This is the upper deck of a racing quadcopter. It ties four standoffs together, covers the boards and carries the antennas. Origin over the middle of the boards, nose towards -y, z = 0 at the underside, sizes in mm.

- Standoffs 5.6 across at (±14.5, -27.5) and (±11.5, 35). M3 countersunk screws, heads 6 across at 90 degrees, must finish flush.
- An antenna mount hangs below on M2.5 screws at (±4, 31.7). Behind them its round socket, 12.6 across, rises through this level; on the centre line it crosses z = 0 at y = 36.8.
- A camera pivots at y = -32, 11.3 below the underside. Its 14 lens looks forward and up to 55 degrees.
- The camera mount's horns stand ahead of y = -36.8.
- The plate must not screen the antennas, and should be light.
- 1,000 a year.

Antennas sit right against this plate, so I want a sheet that radio waves pass: phenolic laminate, routed. At 2.5 mm thick it takes the flush screw heads, whose countersinks go 1.45 mm deep and leave about 1 mm beneath.

The nose ends at y = -36.7, just short of the camera mount's horns. A notch of 7.8 mm radius is cut into it, because at 55 degrees the upper edge of the lens comes up about 5 mm behind that edge.

At the tail a shallow notch brings the centre forward to about y = 36, and the antenna socket rises behind it. The M2.5 screws have 2.6 mm holes.

Between the standoffs the sides draw in to a waist, and three windows take out more mass. Their inside corners are rounded to 0.9 mm or more for the cutter. The bands that remain run from the front screws to the rear ones and tie the standoffs together.

CAD program (build123d, mm):

```python
"""Top plate."""

from build123d import *

TOP_T = 2.5
FRONT_POST, REAR_POST = (14.5, -27.5), (11.5, 35)
BOLT_HOLE = 3.1  # close on M3
TOP_NOSE, NOSE_CORNER, NOTCH_R = -36.7, 0.5, 7.8
TOP_OUTLINE = [(14.4, TOP_NOSE, NOSE_CORNER), (20.4, -27.8, 5), (12.3, -9, 65), (10.4, 18, 62), (17.4, 36.6, 5), (11.4, 40.8, 5), (0, 34.7, 10)]
TOP_WINDOWS = [
    [(0, -20.9, 18), (11.8, -24, 2.6), (7.6, -7, 60), (6.5, 5.9, 0.9), (0, -5.4, 0.2)],
    [(0, -0.6, 0.9), (6.6, 10, 1.5), (6.6, 16.2, 0.9), (0, 5.3, 0.2)],
    [(0, 9.6, 0.9), (7.3, 21.3, 6), (8.4, 30, 1.2), (4, 27.1, 3), (0, 29.8, 2.4)],
]
ANTENNA_SCREW_AT = (4, 31.7)
ANTENNA_SCREW_HOLE = 2.6
SUNK_HEAD = 6


def pair(*points):
    """Each point, and its twin on the left side."""
    return [(side * x, y) for x, y in points for side in (1, -1)]


POSTS = pair(FRONT_POST, REAR_POST)


def rounded(corners):
    """A face through corners (x, y, radius), anticlockwise."""
    with BuildSketch() as face:
        with BuildLine():
            FilletPolyline([c[:2] for c in corners], radius=[c[2] for c in corners], close=True)
        make_face()
    return face.sketch


def symmetric(half):
    """The same, from the corners of the right half."""
    return rounded(half + [(-x, y, r) for x, y, r in reversed(half) if x])


outline, windows = symmetric(TOP_OUTLINE), [symmetric(half) for half in TOP_WINDOWS]
with BuildPart() as part:
    with BuildSketch() as plan:
        add(outline)
        with Locations((0, TOP_NOSE)):
            Circle(NOTCH_R, mode=Mode.SUBTRACT)  # the lens looks up through it
        fillet(plan.vertices().group_by(Axis.Y)[0].sort_by(Axis.X)[1:3], NOSE_CORNER)
        add(windows, mode=Mode.SUBTRACT)
    extrude(amount=TOP_T)
    with Locations([(x, y, TOP_T) for x, y in POSTS]):
        CounterSinkHole(BOLT_HOLE / 2, SUNK_HEAD / 2, counter_sink_angle=90)
    with Locations(pair(ANTENNA_SCREW_AT)):
        Hole(ANTENNA_SCREW_HOLE / 2)

result = part.part
```
